Please design the rear half of a serving robot's torso shell. It comes off backward for repair, with the arms' beam still in place.

Datum: mast axis and floor; "behind" is toward the robot's back.
- Front half: meets it 20 mm ahead of the axis, from 900 to 1341 mm high. Half widths there: 134 mm at the foot, 121 at 975, 150 from 1195 to 1232, then a round neck of 56 mm radius from 1301 up.
- Arm beam: 30 mm square, centred 20 mm behind the axis at 1208 mm, sticking out on both sides, with leads under it.
- Mast screws: M5, driven from behind, at ±68 mm and heights of 945 and 1130. They clamp two 6 mm ribs to the mast, which are made separately and bonded inside this half beside the seam.
- Control panel: bonded on from 1022 to 1220 mm, 154 mm wide below and 206 above, with a screen and switches that reach inside. The screen comes out backward, from an opening 165 mm wide and 95 high, centred at 1153 mm.
- A 4.2 mm screw holds the neck at 1326 mm.

200 a year, painted, hand pressure only.

The half must slide on from behind past a beam that sticks out sideways. So each armhole is cut back from the seam, from 1172 to 1234 mm. That leaves 21 mm under the beam for the leads and 11 mm above.

For 200 large, thin shells a year I choose vacuum-formed ABS with a 2.7 mm wall. It is 110 mm deep at most, with 3° of draft on the sides to leave the form. On top of the shoulders the draft falls below 1° in the last 10 mm before the seam, so the shell is blown off the form with air.

All openings are routed or drilled from behind. The panel's window follows the panel's outline 8 mm further in, which leaves a rim to bond on. It is 138 mm wide below and 190 above, so the two upper mast screws can be driven through it and the panel's screen opening, with the screen out. The lower two have 13 mm holes, wide enough for an M5 head and its washer. One 4.5 mm hole at the nape passes the neck screw.

The part in CadQuery (millimetres):

```python
"""Torso back."""

import math
import cadquery as cq

CLEAR = {3: 3.4, 4: 4.5, 5: 5.5, 6: 6.6, 8: 9}  # clearance holes, ISO 273 medium
SHELL_DRAFT, WAIST_Z, CEMENT = 3, 900, 0.15
TORSO_SEAM, TORSO_WALL, NECK_R, NECK_TOP = -20, 2.7, 56, 1341
TORSO = [(WAIST_Z + 0.5, 134, -125, 88, 2.4, 2.95), (920, 133, -124, 85, 2.4, 2.75), (975, 121, -124, 73, 2.6, 2.5), (1030, 130, -136, 74, 2.9, 2.8),
         (1090, 143, -159, 80, 3.2, 3.2), (1145, 149, -171, 86, 3.4, 3.6), (1195, 150, -154, 90, 3.2, 3.8), (1232, 150, -114, 89, 2.8, 3.8),
         (1258, 145, -87, 82, 2.4, 3.4), (1274, 120, -79, 64, 2.1, 2.7), (1283, 74, -77, 44, 2.0, 2.1),
         (1301, NECK_R, TORSO_SEAM - NECK_R, TORSO_SEAM + NECK_R, 2.0, 2.0), (NECK_TOP, NECK_R, TORSO_SEAM - NECK_R, TORSO_SEAM + NECK_R, 2.0, 2.0)]
ARMHOLE_X, ARMHOLE_LOW, ARMHOLE_HIGH, ARMHOLE_R = 138, 1172, 1234, 11
RIB_SCREW_X = 68
RIB_SCREW_Z = (945, 1130)
WELL_D = 13
NAPE_Z = 1326
PANEL_RIM = 8
PANEL_R = 19
PANEL_UPPER, PANEL_LOWER = (206, 1086, 1220), (154, 1022)  # width, bottom, top; width, bottom


def blend(rows, along):
    """The row at a fraction along a table, on curves that pass through its rows and never overshoot them."""
    steps = [math.hypot(b[0] - a[0], max(abs(v - u) for u, v in zip(a[1:4], b[1:4]))) for a, b in zip(rows, rows[1:])]
    rates = [[(v - u) / h for u, v in zip(a, b)] for a, b, h in zip(rows, rows[1:], steps)]
    slopes = [rates[0], *([2 * p * q / (p + q) if p * q > 0 else 0 for p, q in zip(a, b)] for a, b in zip(rates, rates[1:])), rates[-1]]
    s, k = along * sum(steps), 0
    while k < len(steps) - 1 and s > steps[k]:
        s, k = s - steps[k], k + 1
    t, h = s / steps[k], steps[k]
    if not 0 <= t <= 1:
        return [a + rate * s for a, rate in zip(rows[k], rates[k])]
    return [(1 + 2 * t) * (1 - t) ** 2 * a + t * (1 - t) ** 2 * h * p + t * t * (3 - 2 * t) * b + t * t * (t - 1) * h * q
            for a, b, p, q in zip(rows[k], rows[k + 1], slopes[k], slopes[k + 1])]


def fraction_at(rows, z):
    low, high = -0.1, 1.1
    for _ in range(30):
        middle = (low + high) / 2
        low, high = (middle, high) if blend(rows, middle)[0] < z else (low, middle)
    return low


def skin_point(shell, side, along, turn, inset=0.0, level=False):
    """A point of the front (side -1) or back (1) of a shell, inset under its surface; turn runs from 0 at the left seam to 180 at the right."""
    rows, seam, _ = shell

    def on_surface(along, turn):
        z, half, front, back, n_front, n_back = blend(rows, along)
        depth, n = (back - seam, n_back) if side > 0 else (seam - front, n_front)
        c, s = math.cos(math.radians(turn)), math.sin(math.radians(turn))
        r = (abs(c) ** n + max(s, 0) ** n) ** (-1 / n)
        return cq.Vector((half - depth * r * s * math.tan(math.radians(SHELL_DRAFT))) * r * c, seam + side * depth * r * s, z)

    across = on_surface(along, turn + 0.1) - on_surface(along, turn - 0.1)
    upward = on_surface(along + 0.001, turn) - on_surface(along - 0.001, turn)
    out = across.cross(upward).normalized() * side
    if level:
        out = cq.Vector(out.x, out.y, 0) * (1 / (1 - out.z ** 2))
    return on_surface(along, turn) - out * inset


def half_body(shell, side, inset=0.0, wall=0.0, past=6):
    """Half of a shell, inset under its surface: solid, or a skin of that wall. It runs past the seam and both ends, to be trimmed."""
    rows, _, sections = shell
    turns = [-past + (180 + 2 * past) * k / 26 for k in range(27)]
    start, end = fraction_at(rows, rows[0][0] - past), fraction_at(rows, rows[-1][0] + past)

    def curve(k, depth):
        along = start + (end - start) * k / sections
        points = [skin_point(shell, side, along, turn, depth, level=k in (0, sections)) for turn in turns]
        return cq.Edge.makeSpline(points, parameters=turns)

    wires = []
    for k in range(sections + 1):
        outer = curve(k, inset)
        if wall:
            inner = curve(k, inset + wall)
            edges = [outer, cq.Edge.makeLine(outer.endPoint(), inner.endPoint()), inner, cq.Edge.makeLine(inner.startPoint(), outer.startPoint())]
        else:
            edges = [outer, cq.Edge.makeLine(outer.endPoint(), outer.startPoint())]
        wires.append(cq.Wire.assembleEdges(edges))
    return cq.Workplane(obj=cq.Solid.makeLoft(wires))


def half_box(shell, side):
    """What is kept of a formed half: from the seam outward, between its first and last rows, less half of CEMENT as clearance at the seam and at each end; this half is not cemented there."""
    rows, seam, _ = shell
    corner = (-300, seam + side * CEMENT / 2 - 300 * (side < 0), rows[0][0] + CEMENT / 2)
    return cq.Workplane("XY", origin=corner).box(600, 300, rows[-1][0] - rows[0][0] - CEMENT, centered=False)


TORSO_SHELL = (TORSO, TORSO_SEAM, 48)

RIGHT = (-1, 0, 0)
BACK = (0, 1, 0)
SIDES = (1, -1)  # left, right
FROM_BEHIND = cq.Plane((0, 0, 0), xDir=RIGHT, normal=BACK)


def panel_outline(inset=0.0):
    (wide, step, top), (narrow, bottom) = PANEL_UPPER, PANEL_LOWER
    half = [(narrow / 2 - inset, bottom + inset), (narrow / 2 - inset, step - 16 + inset / 2), (wide / 2 - inset, step + 10 + inset / 2), (wide / 2 - inset, top - inset)]
    points = [*half, *((-x, z) for x, z in half[::-1])]
    return cq.Sketch().polygon([*points, points[0]]).vertices().fillet(PANEL_R - inset).reset()


def armhole(side):
    return (
        cq.Sketch()
        .push([(side * (ARMHOLE_X + 25), (ARMHOLE_LOW + ARMHOLE_HIGH) / 2)])
        .rect(50, ARMHOLE_HIGH - ARMHOLE_LOW)
        .reset()
        .vertices()
        .fillet(ARMHOLE_R)
        .reset()
    )


behind = cq.Workplane(FROM_BEHIND).workplane(offset=TORSO_SEAM - 1)
openings = behind.placeSketch(panel_outline(PANEL_RIM), armhole(1), armhole(-1)).extrude(150)
wells = behind.pushPoints([(s * RIB_SCREW_X, RIB_SCREW_Z[0]) for s in SIDES]).circle(WELL_D / 2).extrude(150)
nape_hole = behind.pushPoints([(0, NAPE_Z)]).circle(CLEAR[4] / 2).extrude(150)

result = (
    half_body(TORSO_SHELL, 1, wall=TORSO_WALL)
    .intersect(half_box(TORSO_SHELL, 1))
    .cut(openings)
    .cut(wells)
    .cut(nape_hole)
)
```
